- Keeps dirt and knocks off the open end of a steel oil tube until a fitter puts it into a steering gear.
- The tube's end, from the front face of its flange: a pilot stands 4.4 mm forward, 9.2 mm across at its lip, and may carry an O-ring 11.1 mm across. The flange is 14 mm across and 1.4 mm thick, with a rounded rim.
- Behind the flange a loose nut with a 14 mm nose can slide back out of the way.
- Goes on and comes off by hand, without tools, and mustn't scratch the pilot or fall off in handling.
- Used once, in a garage; oil on the fingers.
- Quantity: 20,000 a year.

The flange is the only edge to hold, so the cap snaps over it and touches nothing else. It is a tapered cup in LDPE, soft enough to stretch over the flange and spare the steel.

Inside the mouth, a 13.8 mm bead lets the 14 mm flange through with 0.2 mm of stretch. The flange then lies in a 14 mm seat and stops on a step that narrows to 13.2 mm. The pilot and its O-ring hang free in the hollow beyond. The mouth opens to 14.8 mm to guide the flange in. The hand force should be tried on first mouldings.

Injection moulding suits the number. The wall stays between about 0.9 and 1.3 mm, so it cools fairly evenly. The outside tapers from 16.8 mm at the mouth to about 13 mm at the rounded closed end, which frees it from the cavity. The bead's undercut is 1.4%, so it strips off a plain core. The cap is 17 mm high, longer than the pilot needs, which leaves a length for the fingers.

The model, in FreeCAD:

```python
"""Cap, standing on its closed end: the origin is the tip outside, and the mouth is up, at Z = 17.
The front face of the tube's flange stops at about Z = 12.8, with the pilot pointing down."""

from math import radians, tan

import FreeCAD as App
import Part
from FreeCAD import Vector

FLANGE_D = 14
CAP_MOUTH_D, CAP_END_D, CAP_H, CAP_WALL = 16.8, 12.6, 17, 1
CAP_POINT = 16
CAP_POINT_H = CAP_END_D / 2 * tan(radians(CAP_POINT))
CAP_SEAT_D, CAP_BEAD_D, CAP_STEP_D, CAP_DRAFT = FLANGE_D, FLANGE_D - 0.2, FLANGE_D - 0.8, 0.05
CAP_BEAD_AT, CAP_STEP_AT, CAP_RAMP = 1.6, 4, 0.4  # bead and step below the mouth, and the height of their ramps


def revolve_half(half, corner_z, radius):
    """Revolve a half section of (radius, Z) points about Z, and round its edge at corner_z."""
    wire = Part.makePolygon([Vector(r, 0, z) for r, z in half])
    solid = Part.Face(wire).revolve(Vector(0, 0, 0), Vector(0, 0, 1), 360)
    edges = [e for e in solid.Edges if all(abs(v.Z - corner_z) < 1e-5 for v in e.Vertexes)]
    return solid.makeFillet(radius, edges)


def cap_hollow():
    seat, floor = CAP_SEAT_D / 2, CAP_END_D / 2 - CAP_WALL
    bead, step = CAP_H - CAP_BEAD_AT, CAP_H - CAP_STEP_AT
    corner_z = CAP_WALL + floor * tan(radians(CAP_POINT))
    half = [(0, CAP_WALL), (floor, corner_z), (CAP_STEP_D / 2, step - CAP_RAMP),
            (seat - CAP_DRAFT, step), (seat, bead - CAP_RAMP), (CAP_BEAD_D / 2, bead),
            (CAP_MOUTH_D / 2 - CAP_WALL, CAP_H), (0, CAP_H), (0, CAP_WALL)]
    return revolve_half(half, corner_z, CAP_WALL / 2)


half = [(0, 0), (CAP_END_D / 2, CAP_POINT_H), (CAP_MOUTH_D / 2, CAP_H), (0, CAP_H), (0, 0)]
cap = revolve_half(half, CAP_POINT_H, 1.5 * CAP_WALL).cut(cap_hollow())

result = cap
Part.show(result)
```
